Cover for a vehicle's cabinet, under a robot arm and a carrier deck. 60 a year.

- Datum: the cabinet's middle, x lengthwise. Skins below follow 1,000 x 640 mm, with ends bowed at about R2030 and corners of R40. The frame's sides are at y = ±318.5. The cover may overhang the skins by 5 mm.
- A 1.5 mm edge band is welded below, flush with the cover's edge. It reaches 52 mm down. Behind it, at x = 189 to 223, a 1.5 mm strip is screwed to the frame; its outer face is at y = −320 and its top 30 mm below the cover.
- Frame threads M5: x = −178 and −145, y = ±303.5; x = −425, y = ±190; x = 206, y = ±220, shared with the deck.
- Further deck screws M5 at x = 450, y = ±255, beyond the frame.
- The arm's steel pad, 180 mm across, stands through at x = −275, level with the cover's top.
- A cradle's M4 screws at x = −327 and −223, y = 170; its lead's grommet, for a 12 mm hole, at x = −385, y = 170.
- Sensors of 12 mm pass at (290, −224) and (292, 202).
- Deck load 300 N, carried on to the frame.

The frame does the carrying, so the cover only needs to stay flat and keep dirt out. A single laser-cut sheet of 2 mm DC01 is enough.

- Its outline is 2 mm larger than the skins all round. The 1.5 mm band under its edge then clears the frame by 2 mm, which absorbs welding errors. Only at the strip behind the band is the gap 0.5 mm, too little for that. So the outline must grow to 3.5 mm over the skins: the gap at the strip is then 2 mm too, and the overhang stays within the 5 mm allowed.
- The arm's hole is 184 mm, 2 mm a side round the pad. So the arm stands on steel and never on painted sheet.
- Where the frame lies below, holes are 5.5 mm for M5 screws. At the far deck screws and the cradle there is only air, so those four holes take press nuts.
- Sensors get 16 mm holes, since the deck places them and the cover shouldn't.
- Band and nuts go on before the cover is fitted, so it drops on as one piece.

CAD program (CadQuery, mm):

```python
"""Top plate. x and y count from the cabinet's middle, z from the ground: the plate's top lies at 715."""

from math import cos, radians, sin
import cadquery as cq

CLEAR = {3: 3.4, 4: 4.5, 5: 5.5, 6: 6.6, 8: 9.0, 10: 11.0}
ARM_X = -275
FOOT = dict(d=180)
WIDTH, STRAIGHT, CORNER, BOW_ANGLE, LAND = 640, 440, 40, 8, 3
BOW = (WIDTH / 2 - CORNER + CORNER * sin(radians(BOW_ANGLE)) - LAND * cos(radians(BOW_ANGLE))) / sin(radians(BOW_ANGLE))
TOP = 715
SKIN = 1.5
TOP_T = 2
SEAMS = (-213, 189, 223, 429)  # edges of the two doors
COVER_SCREW_X = (-178, -145)
COVER_SCREW_Y = 190
COVER_INSET = -2  # the cover clears the welded frame by 2 a side
TUBE = 30
FRAME_TOP = TOP - TOP_T
RAIL_Y = WIDTH / 2 - SKIN - TUBE / 2
END_X, MULLION_X = STRAIGHT - TUBE / 2, (SEAMS[1] + SEAMS[2]) / 2
PRESS_NUT = {4: (5.4, 7.9), 5: (6.4, 8.7)}  # hole and body, for sheet
ARM_PLATE = dict(pad=FOOT["d"], gap=2)  # its pad stands through the cover
DECK = dict(screws=((450, 255), (MULLION_X, 220)))
MAGAZINE = dict(x=290, y=-224)
BASKET = dict(x=292, y=202)
STICK = dict(x=-275, y=170, screws=104, lead_x=-385, lead_hole=12)


def plan(z, inset=0):
    """The cabinet seen from above: straight sides, round corners and bowed ends."""
    a = radians(BOW_ANGLE)
    side_y = WIDTH / 2 - inset
    corner_x = STRAIGHT + (CORNER - inset) * cos(a)
    corner_y = WIDTH / 2 - CORNER + (CORNER - inset) * sin(a)
    land_x, land_y = corner_x + LAND * sin(a), corner_y - LAND * cos(a)
    bow_x = land_x + (BOW - inset) * (1 - cos(a))
    return (
        cq.Workplane("XY", origin=(0, 0, z))
        .moveTo(-STRAIGHT, -side_y)
        .lineTo(STRAIGHT, -side_y)
        .tangentArcPoint((corner_x, -corner_y), relative=False)
        .lineTo(land_x, -land_y)
        .threePointArc((bow_x, 0), (land_x, land_y))
        .lineTo(corner_x, corner_y)
        .tangentArcPoint((STRAIGHT, side_y), relative=False)
        .lineTo(-STRAIGHT, side_y)
        .tangentArcPoint((-corner_x, corner_y), relative=False)
        .lineTo(-land_x, land_y)
        .threePointArc((-bow_x, 0), (-land_x, -land_y))
        .lineTo(-corner_x, -corner_y)
        .tangentArcPoint((-STRAIGHT, -side_y), relative=False)
        .close()
    )


cover_screws = [(x, side * y) for x, y in (*((x, RAIL_Y) for x in COVER_SCREW_X), (-END_X, COVER_SCREW_Y)) for side in (-1, 1)]

# The outer pair goes into press nuts, the inner pair into the frame.
deck_screws = [(x, side * y) for x, y in DECK["screws"] for side in (-1, 1)]

nest_sensors = [(c["x"], c["y"]) for c in (MAGAZINE, BASKET)]
stick_screws = [(STICK["x"] + side * STICK["screws"] / 2, STICK["y"]) for side in (-1, 1)]

plate = (
    plan(FRAME_TOP, COVER_INSET)
    .extrude(TOP_T)
    .faces(">Z")
    .workplane(origin=(0, 0, TOP))
    .pushPoints(cover_screws + deck_screws[2:])
    .hole(CLEAR[5])
    .pushPoints(nest_sensors)
    .hole(16)
    .pushPoints([(STICK["lead_x"], STICK["y"])])
    .hole(STICK["lead_hole"])
    .pushPoints(deck_screws[:2])
    .hole(PRESS_NUT[5][0])
    .pushPoints(stick_screws)
    .hole(PRESS_NUT[4][0])
    .pushPoints([(ARM_X, 0)])
    .hole(ARM_PLATE["pad"] + 2 * ARM_PLATE["gap"])
)

result = plate
```
